Inside each F port of our signal finder a spring contact has to sit on the axis, insulated from the metal barrel, and the cable's core has to find its way into it.

Depths count from the barrel's tip. The barrel's mouth is 6.1 mm in diameter and 3.2 deep, with a groove of 6.5 diameter, 1 wide, at its bottom. Behind the shoulder the bore is 5.6 and narrows by 1.2 degrees a side. The contact comes in from the rear. Its shank lies 9.7 to 12.7 deep, fills a 3.5 mm circle and has barbs that reach 3.8; two leaves run forward to 1.8 deep. Cores are 0.6 to 1.1 mm and drag on the contact with about 1 N.

The plug seats on the barrel's tip, so nothing may stand beyond it. The signal goes up to 2150 MHz. Two per instrument: 600,000 a year.

HDPE suits both halves of the task: it loses little at these frequencies, and it is soft enough to snap and to take barbs. It is injection moulded.

The head is 6.18 mm in diameter, a light press in the 6.1 mm mouth, and stops on the shoulder. There a ring of 6.4 mm springs into the groove, so the pull of a core can't draw the insulator out. The face ends 0.15 mm below the tip, which leaves the plug on metal.

A 1.2 mm hole, opened to 1.8 at the front, guides cores of up to 1.1 mm between the leaves. Behind the 1.2 mm thick front wall the bore is 3.4 mm, so the shank is a press fit and its barbs cut in. The tube's outside follows the barrel's taper, and its wall stays between 0.8 and 1.1 mm. The mould parts at the ring, and a core pin meets the pin of the entry hole.

The part in FreeCAD (millimetres):

```python
"""Insulator. Its axis is z, which points out of the barrel: the barrel's flange seats at z = 0, and its tip is at z = 18.7 (BARREL_L)."""

import FreeCAD as App
import Part
from FreeCAD import Vector
from math import radians, tan

RIB_DRAFT = 0.5
TIP_X = 60
PAD_X = 41.3  # where the barrel's flange seats inside the case; like TIP_X, it counts from the instrument's middle
MOUTH_D = 6.1
CAST_DRAFT = 1.2
MOUTH_L = 3.2
ENTRY_D, ENTRY_LEAD = 1.2, 0.3
NOSE_WALL, NOSE_SUNK = 1.2, 0.15  # the plug seats on the metal, ahead of the insulator
TUBE_D, TUBE_BORE, MOUTH_GRIP, RING, RING_H = 5.4, 3.4, 0.08, 0.15, 0.8  # insulator behind its face
SHANK_Z = 6
SHANK_L = 3
BARREL_L = TIP_X - PAD_X

head_z, face_z = BARREL_L - MOUTH_L, BARREL_L - NOSE_SUNK
head_r, ring_r, floor_z = (MOUTH_D + MOUTH_GRIP) / 2, MOUTH_D / 2 + RING, face_z - NOSE_WALL
outer_lean = (head_z - SHANK_Z) * tan(radians(CAST_DRAFT))
inner_lean = (floor_z - SHANK_Z - SHANK_L) * tan(radians(RIB_DRAFT))

points = [
    Vector(r, 0, z)
    for r, z in [
        (TUBE_BORE / 2, SHANK_Z),
        (TUBE_D / 2 - outer_lean, SHANK_Z),
        (TUBE_D / 2, head_z),
        (MOUTH_D / 2 - 0.05, head_z),
        (ring_r, head_z + RING_H - 0.2),
        (ring_r, head_z + RING_H),
        (head_r, head_z + RING_H),
        (head_r, face_z),
        (ENTRY_D / 2 + ENTRY_LEAD, face_z),
        (ENTRY_D / 2, face_z - ENTRY_LEAD),
        (ENTRY_D / 2, floor_z),
        (TUBE_BORE / 2 - inner_lean, floor_z),
        (TUBE_BORE / 2, SHANK_Z + SHANK_L),
    ]
]
profile = Part.Face(Part.makePolygon(points + [points[0]]))
insulator = profile.revolve(Vector(0, 0, 0), Vector(0, 0, 1), 360)

result = insulator
Part.show(result)
```
